- Joins the head of a toy robot to its torso, lets it turn 15 degrees each way and takes the drive for that.
- Datum: neck axis at the torso's top face; x to the robot's left, y back.
- Torso: 1.6 mm wall with a 12.25 mm hole, split at y = 0. The closed head is lowered into the rear half before the front half goes on. A notch beside the hole, x 3.4 to 12.4, reaches 6.8 mm back.
- Head: floor from 1.9 to 3.5 mm up, split at y = 0, with a square hole of 12.1 mm, corners to front, back and sides.
- Drive: a finger 3.4 mm wide, 5.8 mm below the datum, from x = 7 to 12, moves 2.4 mm forward and back.
- Stops in the torso at 12 mm radius, 163 and 47 degrees from +x toward the back. Their flat faces look forward.
- Ten 0.8 mm wires pass through with their plugs, the larger of 7 poles at 1 mm pitch.
- A child twists the head with 0.34 N m. 200,000 a year.

The wires want a hollow post and the drive wants a fork, so this is one ABS moulding. Two mould halves form the outside. A slide from below forms the bore and prongs, which lie across the main pull.

- The journal is 12 mm with a bore of about 9 mm, wide enough for the seven-pole plug.
- A 12 mm square turns the head without screws. A 20 mm flange above the head's floor and a 29 mm collar below it hold the head up and down.
- Two prongs, 3.9 mm apart, straddle the finger at 9.2 mm radius: asin(2.4/9.2) = 15 degrees.
- The lower flange, 24 mm across, keeps the head from lifting out. It is only a front half plus a lobe over the prongs, so it drops past the rear shell through the notch.
- The flange's two edges meet the stops. These face forward, so their levers are 11.5 and 8.2 mm, and 0.34 N m is 30 and 41 N there.
- The stops spare the fork only past the ends of the turn. A twist back from an end finds the drive at its dead centre, and one prong bears it all: 43 N at 7.9 mm from the axis and 2.7 mm below the flange, or 22 MPa in its 3.8 mm root. ABS yields near 40 MPa. The 1.7 mm flange round the prong is not worked out here, so twist the first mouldings back from both ends with 0.34 N m.

CAD program (FreeCAD, mm):

```python
"""Neck post. z counts from the floor, so the torso's top face, the brief's datum, is at z = 135.7.
Hollow for the head's two plugs. Its square keys the head; the two prongs straddle the drive's finger.
The lower flange drops into the rear shell from above, the front shell closes over it, and its two edges meet the neck's stops."""

import FreeCAD as App
import Part
from FreeCAD import Vector
import math

WALL = 1.6
DRAFT = 0.6
HEAD_FLOOR = 137.6
COLLAR_D, NECK_D, NECK_BORE, NECK_KEY = 29, 12, 9.2, 8.5
FORK_R, FORK_GAP, PRONG_D, PRONG_L, FORK_FLANGE_D = 9.2, 3.9, 3.8, 4.4, 24
FORK_LOBE = (4, 6)  # the flange is its front half and, behind the seam, a lobe from this x and up to this y
TORSO_TOP = 135.7


def lean(length):
    """What the draft takes off a face of that length."""
    return abs(length) * math.tan(math.radians(DRAFT))


def prism(points, z0, z1):
    corners = [Vector(x, y, z0) for x, y in points]
    return Part.Face(Part.makePolygon(corners + corners[:1])).extrude(Vector(0, 0, z1 - z0))


FORK_Z = TORSO_TOP - WALL - 1.9  # underside of the neck's lower flange
NECK_TOP = HEAD_FLOOR + WALL + 1.9


def flange(d, z0, z1, under=0.25):
    rim = Part.makeCylinder(d / 2, z1 - 0.25 - z0 - under, Vector(0, 0, z0 + under))
    body = rim.fuse(Part.makeCone(d / 2, NECK_D / 2, 0.25, Vector(0, 0, z1 - 0.25)))
    if under:
        body = body.fuse(Part.makeCone(NECK_D / 2, d / 2, under, Vector(0, 0, z0)))
    return body.removeSplitter()


(x, y), r, tip = FORK_LOBE, FORK_FLANGE_D, FORK_Z - PRONG_L
kept = prism([(-r, -r), (r, -r), (r, y), (x, y), (x, 0), (-r, 0)], FORK_Z - 1, TORSO_TOP)

neck = Part.makeCylinder(NECK_D / 2, HEAD_FLOOR - 0.5 - FORK_Z, Vector(0, 0, FORK_Z))
neck_key = prism([(NECK_KEY, 0), (0, NECK_KEY), (-NECK_KEY, 0), (0, -NECK_KEY)], HEAD_FLOOR - 0.5, NECK_TOP - 0.5)
parts = [
    neck_key,
    flange(FORK_FLANGE_D, FORK_Z, FORK_Z + 1.7, 0).common(kept),
    flange(COLLAR_D, TORSO_TOP + 0.1, HEAD_FLOOR - 0.02),
    flange(20, NECK_TOP - 1.75, NECK_TOP),
]
down = Vector(0, 0, -1)
for s in (1, -1):
    at = (FORK_R, s * (FORK_GAP + PRONG_D) / 2)
    end = PRONG_D - 2 * lean(PRONG_L + 0.5)
    parts.append(Part.makeCone(PRONG_D / 2, end / 2, PRONG_L + 0.5, Vector(*at, FORK_Z + 0.5), down))
    parts.append(Part.makeCone(end / 2, end / 2 - 1, 1, Vector(*at, tip), down))
neck = neck.multiFuse(parts).removeSplitter()

bore_r, bore_l = (NECK_BORE - 0.2) / 2, NECK_TOP - FORK_Z + 2
bore = Part.makeCone(bore_r, bore_r + lean(bore_l), bore_l, Vector(0, 0, NECK_TOP + 1), down)

result = neck.cut(bore).removeSplitter()
Part.show(result)
```
